A sonar head with a flat face stands out of the keel of a towed underwater hull. A fairing is needed ahead of it, so that the flow at up to 10 knots (5.1 m/s) doesn't strike its front.

- Datum: the hull's axis and the sonar's front face.
- The hull is a cylinder 315 mm across.
- The sonar's face is 160 mm wide and lies 159 mm below the axis.
- The hull's skin moves with heat; keep 2 mm from the sonar.
- The skin has three M5 threads, 6 mm deep and flush with its outside: one on the keel, 70 mm ahead of the sonar, and two at 25° to either side, 29 mm ahead.
- Sea water, down to 200 m.
- 15 a year.

The load is small: 13.6 kPa of flow pressure on about 2,900 mm² of front makes 40 N. Shape decides, not strength. The outside curves both ways and the underside fits a cylinder, so at 15 a year it is printed in PA12 without tools.

It is 100 mm long and 166 wide, 3 mm wider than the sonar on each side. A loft through four sections rises from a lip of about 1.5 mm. The rear edge is an arc through the corners of the sonar's face, 80 mm out and 159 below the axis; on the keel it stands 13 mm deeper than that face. The body is solid and can't trap air at depth.

The underside has a radius of 157.55 mm, 0.05 over the hull's. Three counterbores leave 4 mm under each screw head, so an M5 x 10 fills the 6 mm thread.

CAD program (CadQuery, mm):

```python
"""Multibeam ramp. x runs aft along the hull's axis from its nose, and the sonar's front face lies at x = 647; z points up, and angles start at the keel."""

import cadquery as cq

LENGTH = 3200
HULL_R = 157.5
SEAT_R = HULL_R + 0.05
RAMP_WIDTH, RAMP_ROWS = 166, ((545, 135.5, 159), (580, 148, 167), (615, 155, 171), (645, 158, 172))  # station, depth at the edge and on the keel
RAMP_SCREWS = ((577, 0, 161.5), (618, -25, 161.5), (618, 25, 161.5))  # station, angle, seat
CLEARANCE = {3: 3.4, 4: 4.5, 5: 5.5, 6: 6.6, 8: 9, 10: 11, 16: 17.5}
COUNTERBORE = {3: 6.5, 4: 8, 5: 9.5, 6: 13, 10: 21, 16: 32}


def around(angle):
    """The frame whose z points out of the hull at that angle, and whose x points aft."""
    return cq.Location((0, 0, 0), (1, 0, 0), 180 - angle)


def radial(x, angle, r):
    return cq.Plane(around(angle) * cq.Location((x, 0, r)))


def hull_body(r=HULL_R):
    return cq.Workplane("YZ").circle(r).extrude(LENGTH)


def ramp_section(x, edge, keel):
    return (
        cq.Workplane("YZ", origin=(x, 0, 0))
        .moveTo(-RAMP_WIDTH / 2, -edge)
        .threePointArc((0, -keel), (RAMP_WIDTH / 2, -edge))
        .lineTo(RAMP_WIDTH / 2, -100)
        .lineTo(-RAMP_WIDTH / 2, -100)
        .close()
        .val()
    )


ramp = cq.Workplane(obj=cq.Solid.makeLoft([ramp_section(*row) for row in RAMP_ROWS]))
ramp = ramp.cut(hull_body(SEAT_R))
for x, angle, seat in RAMP_SCREWS:
    ramp = (
        ramp.copyWorkplane(cq.Workplane(radial(x, angle, seat + 20)))
        .pushPoints([(0, 0)])
        .cboreHole(CLEARANCE[5], COUNTERBORE[5], 20, 40)
    )

result = ramp
```
